- Carries a toy insect's head on two neck rods.
- Datum: the flat underside of the head, at the middle of its width.
- Above: the head's two half shells take four studs in one row, at 4 and 12 mm either side of the middle. Their slit tubes are 4.71 mm across and grip over 2.0 mm.
- Behind: two parallel 3.8 mm rods, 8 mm either side of the middle and 6.7 mm below the datum. They enter 4.3 mm deep, at right angles to the studs. The first 0.9 mm is a flange, the next 2 mm a narrower neck, the rest full diameter.
- In front: a plate on the same 8 mm grid, which must not be touched.
- Load: about 12 N when a child pulls the shells off.
- Joined and parted by hand. 50,000 a year.

Four studs in a row on an 8 mm grid make a 4 x 1 brick. It is 31.8 x 7.8 mm, which leaves 0.1 mm a side to the grid lines, and 0.2 mm to the plate in front, which stands back as much. At 9.6 mm high it has room below the rod holes, whose axes lie 2.9 mm above its foot.

ABS holds the close sizes that a hand-pushed grip needs. Each hole touches its rod on four ribs, 0.6 mm wide and 0.02 mm tight. A full bore this tight would vary far more in force.

The brick is hollow from below, with 1.2 mm walls. Solid blocks 5.8 mm wide remain round the two holes. They would sink if left full height, so a 2.6 mm wide pocket goes 3.4 mm down into each from above, between the studs. About 1.3 mm of plastic stays over the hole. Side cores form the holes.

The model, in CadQuery:

```python
"""Neck brick. Its foot lies on z = 0, so the underside of the head, the brief's datum, is at z = 9.6."""

import cadquery as cq

ROD_D = 3.8
NECK_CLIP_X = 8
STUD_PITCH = 8
STUD_D = 4.8
STUD_H = 1.7
BRICK_H = 9.6
BRICK_GAP = 0.1
BRICK_WALL = 1.2
HAND_FIT = (0.02, 0.6)  # what a child joins and parts: interference, and the width of the four ribs that bear it
RIB_RELIEF = 0.1
NECK_DROP = 6.7
DRAFT = 0.6


def studs(across, along, z):
    return (
        cq.Workplane("XY", origin=(0, 0, z))
        .rarray(STUD_PITCH, STUD_PITCH, across, along)
        .circle(STUD_D / 2)
        .extrude(STUD_H)
        .faces(">Z")
        .edges()
        .fillet(0.3)
    )


def brick_body(across, along, height):
    outline = (
        cq.Sketch()
        .rect(across * STUD_PITCH - 2 * BRICK_GAP, along * STUD_PITCH - 2 * BRICK_GAP)
        .vertices()
        .fillet(0.6)
    )
    return (
        cq.Workplane("XY")
        .placeSketch(outline)
        .extrude(height, taper=DRAFT)
        .faces(">Z")
        .edges()
        .fillet(0.3)
        .union(studs(across, along, height))
    )


def ribbed_hole(d, length, fit=HAND_FIT):
    """A hole along z that grips a pin of diameter d on four ribs."""
    tight, wide = fit
    section = (
        cq.Sketch()
        .circle(d / 2 + RIB_RELIEF)
        .rect(2 * d, wide, mode="s")
        .rect(wide, 2 * d, mode="s")
        .circle((d - tight) / 2)
        .clean()
    )
    return cq.Workplane("XY").placeSketch(section).extrude(length)


def neck_holes():
    hole = (
        ribbed_hole(ROD_D, 3 * STUD_PITCH)
        .rotate((0, 0, 0), (1, 0, 0), -90)
        .translate((NECK_CLIP_X, -STUD_PITCH / 2, BRICK_H - NECK_DROP))
    )
    return hole.union(hole.translate((-2 * NECK_CLIP_X, 0, 0)))


inside = STUD_PITCH - 2 * BRICK_GAP - 2 * BRICK_WALL
web = ROD_D / 2 + 1
end = 2 * STUD_PITCH - BRICK_GAP - BRICK_WALL

pockets = (
    cq.Workplane("XY")
    .rect(2 * (NECK_CLIP_X - web), inside)
    .rarray(NECK_CLIP_X + web + end, 1, 2, 1)
    .rect(end - NECK_CLIP_X - web, inside)
    .extrude(BRICK_H - BRICK_WALL, taper=DRAFT)
)
cores = (  # cored from above, between the studs
    cq.Workplane("XY", origin=(0, 0, BRICK_H))
    .rarray(2 * NECK_CLIP_X, 1, 2, 1)
    .rect(2.6, inside)
    .extrude(2 * web - NECK_DROP - 2.5, taper=DRAFT)
)

result = brick_body(4, 1, BRICK_H).cut(pockets).cut(cores).cut(neck_holes())
```
